A drone's clockwise motors need a top for their turning bell. It joins shaft, magnet ring and propeller. Heights are in mm above the motor's seat.

- Shaft: 3.03 across, above a 3.6 collar whose top is at 13.5.
- Steel ring: bore 13.8, outside 15.2, upper end at 13.9.
- Twelve magnets on the ring's bore, 2.4 wide, inner radius 6.2; they must be evenly spaced and end at 12.7.
- Propeller: its hub rests at 14.9, with a centre recess 5.1 across and 1.1 deep. Two opposite pegs, 2.25 across, 4.8 from the axis, reach down to 13.6. The other hand's pegs stand at 3.9 and must not enter. Midway between the pegs, the hub's underside has a vent on each side, 0.9 deep and 6.8 wide, from 3.2 off the axis to the hub's edge.
- Fixed parts below: stator, radius 6, up to 12.2; coils, radius 5.5, up to 12.95.

Peak torque is 24 mN·m at up to 12,000 rpm, and the winding needs air. Outdoor use. We build 120,000 a year.

At 12,000 rpm the ring must run true to the shaft, so the cap is turned from aluminium 6061-T6 and pressed to both. Each press has 0.03 mm of interference. A boss 5 mm across lengthens the shaft's grip to 2.4 mm and fits the propeller's recess.

There are six holes of 2.4 mm on a 4.8 mm radius, and any opposite pair takes the propeller's pegs. The other four let air through, and it leaves by the vents under the hub. Peak torque puts 24 / (2 × 4.8) = 2.5 N on each peg. A peg of the other hand, at 3.9 mm, would reach 0.8 mm inside the hole's edge, so it can't enter.

The spigot inside the ring ends in a comb: twelve slots 2.5 mm wide and 0.6 mm deep. They space the magnets and stop them at the right height without a jig. The spigot is hollowed to 12.5 mm, which clears the stator by 0.25 mm, and the 1.4 mm top clears the coils by 0.55 mm.

CAD program (CadQuery, mm):

```python
"""Bell cap CW."""

import cadquery as cq

BELL_D = 15.2
BELL_TOP = 14.9
RING_Z, RING_BORE, RING_HIGH = 3.4, 13.8, 10.5
POLES = 12
MAGNET_IN = 6.2
MAGNET_Z = 3.7
MAGNET_HIGH = 9
COMB_Z, COMB_SLOT, CAP_UNDER, CAP_HOLLOW, CAP_BOSS_D, CAP_BOSS = 12.1, 2.5, 13.5, 12.5, 5, 1
VENTS, VENT_D, VENT_R = 6, 2.4, {"CCW": 3.9, "CW": 4.8}  # each hand has its own circle, so that a propeller fits only its own motors
HEAD_D = 3
PRESS = 0.03
LEAD_IN = 0.3
BELL_CHAMFER = 0.6
hand = "CW"

r, rim, spigot = BELL_D / 2, RING_Z + RING_HIGH, (RING_BORE + PRESS) / 2
cap = (
    cq.Workplane("XZ")
    .polyline([
        (HEAD_D / 2, CAP_UNDER),
        (CAP_HOLLOW / 2, CAP_UNDER),
        (CAP_HOLLOW / 2, COMB_Z),
        (spigot - LEAD_IN, COMB_Z),
        (spigot, COMB_Z + LEAD_IN),
        (spigot, rim),
        (r, rim),
        (r, BELL_TOP - BELL_CHAMFER),
        (r - BELL_CHAMFER, BELL_TOP),
        (CAP_BOSS_D / 2, BELL_TOP),
        (CAP_BOSS_D / 2, BELL_TOP + CAP_BOSS),
        (HEAD_D / 2, BELL_TOP + CAP_BOSS),
    ])
    .close()
    .revolve(360, (0, 0, 0), (0, 1, 0))
)
vents = (
    cq.Workplane("XY", origin=(0, 0, COMB_Z))
    .polarArray(VENT_R[hand], 90, 360, VENTS)
    .circle(VENT_D / 2)
    .extrude(4)
)
slots = (
    cq.Workplane("XY", origin=(0, 0, COMB_Z))
    .polarArray(MAGNET_IN + 0.5, 0, 360, POLES)
    .rect(2, COMB_SLOT)
    .extrude(MAGNET_Z + MAGNET_HIGH - COMB_Z)
)

result = cap.cut(vents).cut(slots)
```
